One rod links the two cranks of a panic bar, draws the latch and takes the return spring. Lengths are from the left crank's pin toward the latch; heights are from the line through both crank pins, away from the door.

- Crank pins: 5 mm m6 dowels, 20 mm long, at 0 and 635 mm, to be pressed into the rod. Each crank is 16 mm wide inside.
- Drive pin: 5.8 mm, loose, at 762.3 mm and 24.9 mm high. Its ends run in slots 7.5 mm high in the fixed latch housing, which take the latch's push toward the door.
- Spring: 11.5 mm outside, 9.1 mm inside, fitted between −71.3 and −23.3 mm. The rod passes through it and through a slot 4.8 × 9.2 mm in its fixed seat.
- Motion: 12.6 mm away from the latch, dipping 1.1 mm midway. Screw ends lie under the crank pins' path at height −7.1 mm.

The greatest pull at the drive pin is 350 N. Build rate: 3,000 a year.

The drive pin sits 24.9 mm off the line of the cranks, so bending governs, not tension. The rod is 4 mm S235 plate, 9 mm high. At worst, 350 × 24.9 / 54 gives 161 MPa, plus 10 MPa of pull, against a yield of 235 MPa.

A flat profile lets one laser cut make everything: the raised eye with its 6 mm hole, the bosses and the tail. The tail is 7 mm high, so its 8.1 mm diagonal passes inside the spring. It extends 6 mm beyond the seat's spring face at rest. A shoulder 11.5 mm high takes the spring's other end.

Bosses of 12 mm surround the crank pins. They are set 1 mm high, so they reach only 5 mm below the pins and still clear the screw ends by 1 mm at the dip.

Laser-cut holes are too rough for a press fit, so the two dowel seats are reamed to 4.97 mm. The rod is zinc plated with the seats masked.

The part in CadQuery (millimetres):

```python
"""Action rod. Joins the cranks. Its tail carries the return spring, and its eye the pin that draws the bolt.
The left crank's pin is at x = -338.7, z = 15.1; x runs toward the latch and z away from the door."""

from math import atan, cos, degrees, radians, sin
import cadquery as cq

STROKE = 18
BORE = 6
DOWEL_SEAT = 4.97
CRANK_X = (-345, 290)
CRANK_Z = 32
BAR_ARM = 24
ROD_ARM = 18
CRANK_ANGLE = degrees(atan(STROKE / 2 / BAR_ARM))
ROD_T, ROD_Z = 4, CRANK_Z - ROD_ARM * cos(radians(CRANK_ANGLE))
ROD_TRAVEL = 2 * ROD_ARM * sin(radians(CRANK_ANGLE))
ROD_PINS = [(x + ROD_TRAVEL / 2, ROD_Z) for x in CRANK_X]
SEAT_X = -410
TAIL_H = 7
SPRING_L = 48
SPRING_D = 11.5
PIVOT_X = 425
PIVOT_Z = 56
DRIVE_ANGLE, DRIVE_R = -5, 16  # the rod's drive pin
DRIVE = (PIVOT_X + DRIVE_R * sin(radians(DRIVE_ANGLE)), PIVOT_Z - DRIVE_R * cos(radians(DRIVE_ANGLE)))

x, z = DRIVE
tail, shoulder, low, high = SEAT_X - 6, SEAT_X + SPRING_L, ROD_Z - 4.5, ROD_Z + 4.5

# bar, with its tail, bend and eye rounded
rod = (
    cq.Workplane("XZ")
    .polyline([(tail, ROD_Z - TAIL_H / 2), (shoulder, ROD_Z - TAIL_H / 2), (shoulder, low), (x - 32, low),
               (x + 6, z - 5.5), (x + 6, z + 6), (x - 5, z + 6), (x - 42, high), (shoulder, high),
               (shoulder, ROD_Z + TAIL_H / 2), (tail, ROD_Z + TAIL_H / 2)])
    .close()
    .extrude(ROD_T / 2, both=True)
    .edges("|Y").edges("<X").fillet(2)
    .edges("|Y").edges(cq.selectors.BoxSelector((x - 6, -ROD_T, z - 7), (x + 7, ROD_T, z + 7))).fillet(5)
    .edges("|Y").edges(cq.selectors.BoxSelector((x - 43, -ROD_T, low - 1), (x - 31, ROD_T, high + 1))).fillet(10)
)

# spring shoulder and crank pin bosses
collar = (
    cq.Workplane("XZ")
    .center(shoulder + 5 / 2, ROD_Z)
    .rect(5, SPRING_D)
    .extrude(ROD_T / 2, both=True)
)
bosses = (
    cq.Workplane("XZ")
    .pushPoints([(at, ROD_Z + 1) for at, _ in ROD_PINS])
    .circle(6)
    .extrude(ROD_T / 2, both=True)
)

# dowel seats and drive pin bore
seats = cq.Workplane("XZ").pushPoints(ROD_PINS).circle(DOWEL_SEAT / 2).extrude(ROD_T, both=True)
bore = cq.Workplane("XZ").pushPoints([DRIVE]).circle(BORE / 2).extrude(ROD_T, both=True)

result = rod.union(collar).union(bosses).cut(seats).cut(bore)
```
